Four battery packs feed a drone's round distribution board from below, and their positive leads must share current before it spreads into the board. Design the conductor that joins them on the board's underside.

From the board's centre:
- The four stripped ends of flexible 6 AWG leads stand at 20.5 mm radius, at 45, 135, 225 and 315 degrees. They pass on into the board.
- Negative and data leads fill the middle out to 14 mm radius.
- Solder tails of other connectors begin at 32 mm radius.

Hover draws 210 A in all; bursts of seconds reach 600 A. The finished board is dipped in varnish. Twenty a year.

The free space is a ring between 14 and 32 mm radius, so the bar is a flat ring, 32 mm inside and 50 mm outside. That keeps 2 mm from the data leads and 7 mm from the nearest solder tails.

It is 2 mm copper, laser cut, since 20 a year justify no punch. Four 5.5 mm holes let each lead pass through bar and board, so one solder joint ties all three.

The ring's section is 9 × 2 = 18 mm². In a burst each pack brings 150 A; if all of it ran one way round, that would be 8 A/mm², for seconds only. Beside a hole 7 mm² remain, but there the current also passes straight into the board.

The edges are tumbled, and the bar is tinned so that it takes solder over its whole face.

CAD program (OpenSCAD, mm):

```openscad
// Plus bar. The packs' plus leads are soldered through it.

$fn = 96;

BUS_T = 2;
BUS_PLUS = [16, 25];
PACK_HOLE = 5.5;  // takes the stripped end of a flexible 6 AWG lead

eps = 0.01;

module pack_holes() {
    for (k = [0 : 3])
        rotate([0, 0, 45 + 360 * k / 4])
            translate([(BUS_PLUS[0] + BUS_PLUS[1]) / 2, 0, -eps])
                cylinder(d = PACK_HOLE, h = BUS_T + 2 * eps);
}

difference() {
    cylinder(r = BUS_PLUS[1], h = BUS_T);
    translate([0, 0, -eps])
        cylinder(r = BUS_PLUS[0], h = BUS_T + 2 * eps);
    pack_holes();
}
```
